We need the plate that ties a robot arm's cast base bell to a kiosk counter, 300 a year. Datum: centre of the underside, angles from the supply side.

- Counter: four M8 bolts from below at 45°, 135°, 225° and 315°, and two 6 mm dowels at 105° and 285°, all on a 110 mm circle.
- Bell: drops over the plate with a 136 mm bore and rests 14 mm above the counter. It has six M6 threads at 30°, 90° and so on, and a 6 mm dowel hole at 180°, on the same circle. Three M5 screws come radially through its rim at 0°, 120° and 240°, 7.5 mm up.
- A cable post with an M3 screw stands at radius 48 mm, 60°. Its foot is 5.5 mm across.

Wires hang through the middle, so keep 60 mm clear. The arm tips the plate with up to 113 N·m. The underside must lie flat on the counter.

The 113 N·m tips four bolts on a 55 mm radius, so the worst one pulls 2 × 113 / (4 × 0.055) = 1.03 kN. An M8 thread through the full 14 mm of 6061 carries that easily, so I need neither steel nor inserts.

The plate is a turned ring, 135.92 mm across, to slip into the bell's 136 mm bore. The M6 screws go up from below. Their 6 mm heads sit in counterbores 6.5 mm deep, so nothing touches the counter, and 7.5 mm of metal remains above the heads.

M6 and M8 holes share one circle. The closest pair is 14.4 mm apart, which leaves 5 mm between counterbore and thread. The bell's dowel is pressed in at 180°; the counter's two dowel holes are plain.

I open the middle to 88 mm. That takes out weight and gives the wires room, and still leaves a full seat for the cable post at radius 48 mm.

The part in CadQuery (millimetres):

```python
"""Foot plate. Screwed to the bell from below. It is tapped for four bolts from under the counter, with holes for two dowels."""

import math
import cadquery as cq

PIN_GRIP = 0.02  # interference of a pressed dowel
FOOT_D, FOOT_T, FOOT_BORE, FOOT_PCD, FOOT_BOLT, FOOT_DOWEL = 136, 14, 88, 110, 8, 6
FOOT_DOWELS = (105, 285)  # holes for the counter's dowels
BELL_SCREWS = 6
BELL_SCREW = 6
BELL_SCREW_Z = 6.5
BELL_DOWEL_AT = 180
POST_R, POST_AT = 48, 60  # the post to which the supply wires and the data pair are tied
RIM_SCREWS, RIM_SCREW_Z = (0, 120, 240), 7.5
CLEAR = {2: 2.4, 2.5: 2.9, 3: 3.4, 4: 4.5, 5: 5.5, 6: 6.6}
HEAD = {2: 3.8, 2.5: 4.5, 3: 5.5, 6: 10}
HEAD_PLAY = 0.5  # in a counterbore


def polar(r, angle):
    return r * math.cos(math.radians(angle)), r * math.sin(math.radians(angle))


foot = (
    cq.Workplane("XY")
    .circle((FOOT_D - 0.08) / 2)
    .circle(FOOT_BORE / 2)
    .extrude(FOOT_T)
    .faces("|Z")
    .edges()
    .chamfer(0.8)
)

foot = (
    foot.faces("<Z")
    .workplane(origin=(0, 0, 0))
    .polarArray(FOOT_PCD / 2, 180 / BELL_SCREWS, 360, BELL_SCREWS)
    .cboreHole(CLEAR[BELL_SCREW], HEAD[BELL_SCREW] + HEAD_PLAY, BELL_SCREW_Z)
)

foot = (
    foot.faces(">Z")
    .workplane(origin=(0, 0, FOOT_T), tag="top")
    .polarArray(FOOT_PCD / 2, 45, 360, 4)
    .hole(FOOT_BOLT)
    .workplaneFromTagged("top")
    .pushPoints([polar(FOOT_PCD / 2, a) for a in FOOT_DOWELS])
    .hole(FOOT_DOWEL)
    .workplaneFromTagged("top")
    .pushPoints([polar(FOOT_PCD / 2, BELL_DOWEL_AT)])
    .hole(FOOT_DOWEL - PIN_GRIP)
    .workplaneFromTagged("top")
    .pushPoints([polar(POST_R, POST_AT)])
    .hole(3)
) if False else foot

for points, diameter in (
    ([polar(FOOT_PCD / 2, a) for a in (45, 135, 225, 315)], FOOT_BOLT),
    ([polar(FOOT_PCD / 2, a) for a in FOOT_DOWELS], FOOT_DOWEL),
    ([polar(FOOT_PCD / 2, BELL_DOWEL_AT)], FOOT_DOWEL - PIN_GRIP),
    ([polar(POST_R, POST_AT)], 3),
):
    foot = foot.cut(cq.Workplane("XY").pushPoints(points).circle(diameter / 2).extrude(FOOT_T))

rim_hole = cq.Workplane("YZ", origin=(FOOT_D / 2, 0, RIM_SCREW_Z)).circle(2.5).extrude(-14)
for angle in RIM_SCREWS:
    foot = foot.cut(rim_hole.rotate((0, 0, 0), (0, 0, 1), angle))

result = foot
```
